Design the removable end wall that carries one end of three resistance elements, each 0.6 kg on an 8 mm threaded rod clamped by nuts on both faces. With y from the box's centre line and z from its base, the rods are at y = -79, 0 and 79, z = 51. The plate lies on the side walls' end flanges, which reach in to |y| = 110.5, and is held by 4.8 mm tapping screws at y = ±118, z = 17.5 and 97. The box is 254 mm wide; the cover's end lip hangs 3.8 mm outside the plate, down to z = 109.5, and its underside is at 125.8. Transport brings 10 g knocks, half of each element's load falling here. The plate comes off whenever an element is changed; 1,500 a year.

Half of 0.6 kg at 10 g is about 30 N a rod, a light load, but the plate's top edge has no support between the side walls. One inward flange along that edge stiffens it.

The part is 1.2 mm galvanised steel, laser-cut because it has only seven holes and a simple outline, with a single bend on the brake. It is 252 mm wide, inside the box's 254. Its top is at z = 112, so the cover's lip overlaps it by 2.5 mm. The flange is 218 mm wide, which clears the side walls' flanges by 1.5 mm at each end, and the plate's shoulders beside it stop at 109 mm.

Rod holes are 9 mm for 8 mm rods. Screw holes are 6 mm for 4.8 mm screws, so the plate can settle on both rods and flanges before it is tightened. Free corners are rounded to 2.5 mm, as the plate is handled in service.

The part in CadQuery (millimetres):

```python
"""Rod end plate."""

import cadquery as cq

T, BEND_R, CORNER_R = 1.2, 1.2, 2.5
FLANGE = 16.5
END_W, END_H, END_SHOULDER, END_FLANGE_W = 252, 112, 109, 218
END_SCREW_Y, END_SCREW_Z = 118, (17.5, 97)
CASE_HOLE = 6
ROD_HOLE = 9
ROD_PITCH, ROD_Z = 79, 51
ROD_Y = (-ROD_PITCH, 0, ROD_PITCH)
END_HOLES = {CASE_HOLE: [(s * END_SCREW_Y, z) for s in (-1, 1) for z in END_SCREW_Z]}
ROD_END_HOLES = {**END_HOLES, ROD_HOLE: [(y, ROD_Z) for y in ROD_Y]}

holes = ROD_END_HOLES

plate = (
    cq.Workplane("YZ")
    .center(0, END_SHOULDER / 2)
    .rect(END_W, END_SHOULDER)
    .extrude(T)
    .edges("|X")
    .fillet(CORNER_R)
)

# Section of bent sheet
flange = (
    cq.Workplane("XZ")
    .moveTo(0, END_SHOULDER)
    .lineTo(0, END_H - T - BEND_R)
    .tangentArcPoint((T + BEND_R, T + BEND_R))
    .lineTo(FLANGE, END_H)
    .lineTo(FLANGE, END_H - T)
    .lineTo(T + BEND_R, END_H - T)
    .tangentArcPoint((-BEND_R, -BEND_R))
    .lineTo(T, END_SHOULDER)
    .close()
    .extrude(END_FLANGE_W / 2, both=True)
    .edges("|Z")
    .edges(">X")
    .fillet(CORNER_R)
)
plate = plate.union(flange)

for d, places in holes.items():
    plate = plate.cut(cq.Workplane("YZ").pushPoints(places).circle(d / 2).extrude(T))

result = plate
```
